Two of these guide the bar that carries a pipette's eight pistons, so 24,000 are needed a year. Each runs on a ground shaft of 2.5 mm h6 and is held in a 3.96 mm hole, 5 mm long, at the top of the bar. Counting down from the bar's top face, the hole ends at 5 mm; below it a coil spring of 4.6 mm bore surrounds the shaft, and at the bottom of the stroke a fixed post stands 29 mm down. Above the bar there is 0.5 mm of room. The outer pistons sit 31.5 mm either side of the bar's centre and must stay within 0.05 mm of level. The bar slides 22 mm per stroke and is autoclaved at 121 °C.

How level the bar stays depends on play over length. A bore of 2.53 mm gives 0.036 mm of play on the thinnest h6 shaft. To hold 0.05 mm at 31.5 mm out, the bush must be at least 31.5 x 0.036/0.05 = 23 mm long. I make it 26 mm, which brings the lean down to 0.044 mm and still stops 3 mm short of the post.

The holder is only 5 mm deep, so most of the bush hangs free inside the spring. That limits it to 4 mm outside, with 0.3 mm of room all round and a wall of 0.73 mm.

Free-cutting brass turns and reams cleanly at this slender size and stands the steam. The outside is 0.04 mm over its hole for a press fit, and 0.2 mm chamfers at both ends lead it in from either side.

The model, in FreeCAD:

```python
"""Bush."""

import FreeCAD as App
import Part
from FreeCAD import Vector

GUIDE_D = 2.5
BUSH_D = 4
BUSH_L = 26
BUSH_PLAY = 0.03


bush = Part.makeCylinder(BUSH_D / 2, BUSH_L)
rims = [e for e in bush.Edges if isinstance(e.Curve, Part.Circle)]
bush = bush.makeChamfer(0.2, rims)
bush = bush.cut(Part.makeCylinder((GUIDE_D + BUSH_PLAY) / 2, BUSH_L))

result = bush
Part.show(result)
```
